Upper plate of a six-rotor spraying drone's frame; it closes a box over the arm roots. Datum: centre, x along arm 1, arms every 60°.
- Each arm root supports it at 100 and 161 mm out, 31.5 mm to either side, with M3 threads.
- M4 pillars stand at (±121, ±55), (±121, ±95) and (±102, ±75).
- It must hold M3 screws from above on each arm's axis at 92.4, 118 and 138 mm, and midway between arms at 86 mm.
- Hand access to a circuit board below: at least 120 mm across.
- 16 mm cable bushes at (136, ±35), (98, -100) and (-38, -135).
- Body panels rise past its edge; their inner faces are 163 mm out midway between side arms and 175 mm out at nose and tail.
- At peak lift each arm pushes inward in its plane with 2 kN.
- Damp, pesticide. 1,000 a year.

Six equal inward pushes of 2 kN put the plate in ring compression, also about 2 kN. That suits a flat sheet. I take 3 mm phenolic laminate: it insulates, stands damp and is routed and drilled in one setting, with no tool to make for 1,000 a year.

The access opening is a hexagon, 135 mm between flats, with 12 mm corners. Through a cable bush's hole some 74 mm of width remains, so the direct stress is 2,000 / (74 × 3) = 9 MPa.

The edge runs out to 166 mm at the arms, over the outer supports, and steps back between them to let the panels pass. Its corners are rounded by 2.8 mm.

Laminate this thin holds no M3 thread, so those 24 holes are 4.2 mm, for pressed-in nuts. Screws into the arm roots get 3.4 mm, pillar screws 4.5 mm and cable bushes 16 mm.

CAD program (build123d, mm):

```python
"""Deck."""

from math import cos, radians, sin
from build123d import *

ARM_COUNT = 6
CLEAR = {3: 3.4, 4: 4.5, 5: 5.5}
PLATE_T = 3
FACE_R, FACE_HALF = 166, 35
NOSE_Y, NOSE_HALF = 178, 47
HATCH_R = 78
ACCESS_SCREW_R = 86
CABLE_PORTS = [(0, 136, 35), (0, 136, -35), (300, 136, 35), (240, 136, 35)]  # arm angle, along, beside
PORT_D = 16
CANOPY_SCREW_R = 138
CLAMP_RS = (100, 161)
ROOT_PIN_R = 118
POST_Y = 31.5
STOP_SCREW_R = 92.4
LEG_X = 123
LEG_Y = 75
LEG_SCREWS = [(-2, -20), (-2, 20), (-21, 0)]


def polar(r, angle, z=0):
    return (r * cos(radians(angle)), r * sin(radians(angle)), z)


def spun(point, angle):
    return tuple(Vector(*point).rotate(Axis.Z, angle))[:len(point)]


def outline(points, plane=Plane.XY, radius=0):
    with BuildSketch() as sketch:
        clockwise = sum((b[0] - a[0]) * (b[1] + a[1]) for a, b in zip(points, [*points[1:], points[0]])) > 0
        Polygon(*(points[::-1] if clockwise else points), align=None)
        if radius:
            fillet(sketch.vertices(), radius)
    return plane * sketch.sketch


def plate(sketch, thickness, holes=()):
    with BuildPart() as part:
        extrude(sketch, thickness)
        for d, spots in holes:
            with Locations(*[(x, y, thickness) for x, y, *_ in spots]):
                Hole(d / 2)
    return part.part


ARM_ANGLES = [360 / ARM_COUNT * k for k in range(ARM_COUNT)]
PILLARS = [(side * (LEG_X + x), side * (leg + y)) for side in (1, -1) for leg in (-LEG_Y, LEG_Y) for x, y in LEG_SCREWS]
PORTS = [spun((x, y), a) for a, x, y in CABLE_PORTS]


def at_arms(*points):
    return [spun(p, a) for a in ARM_ANGLES for p in points]


POST_SCREWS = at_arms(*[(r, y) for r in CLAMP_RS for y in (-POST_Y, POST_Y)])
STOP_SCREWS, CANOPY_SCREWS, ACCESS_SCREWS = at_arms((STOP_SCREW_R, 0)), at_arms((CANOPY_SCREW_R, 0)), at_arms(polar(ACCESS_SCREW_R, 30)[:2])
ROOT_PINS = at_arms((ROOT_PIN_R, 0))
DECK_NUTS = STOP_SCREWS + CANOPY_SCREWS + ACCESS_SCREWS + ROOT_PINS


def all_round(quarter):
    """A plan from its quarter, which runs from the y axis to the x axis."""
    half = [*quarter, *[(x, -y) for x, y in quarter[::-1]]]
    return [*half, *[(-x, -y) for x, y in half]]


DECK_HOLES = [(CLEAR[3], POST_SCREWS), (4.2, DECK_NUTS), (CLEAR[4], PILLARS), (PORT_D, PORTS)]

inset = FACE_R - 10  # the panels stand in these notches
quarter = [(NOSE_HALF - 7, NOSE_Y - 5), *[spun(p, 60) for p in ((inset, FACE_HALF), (FACE_R, FACE_HALF), (FACE_R, -FACE_HALF), (inset, -FACE_HALF))],
           polar(FACE_R - 4, 30)[:2], (inset, FACE_HALF), (FACE_R, FACE_HALF)]

result = plate(outline(all_round(quarter), radius=2.8) - outline([polar(HATCH_R, a + 30)[:2] for a in ARM_ANGLES], radius=12), PLATE_T, DECK_HOLES)
```
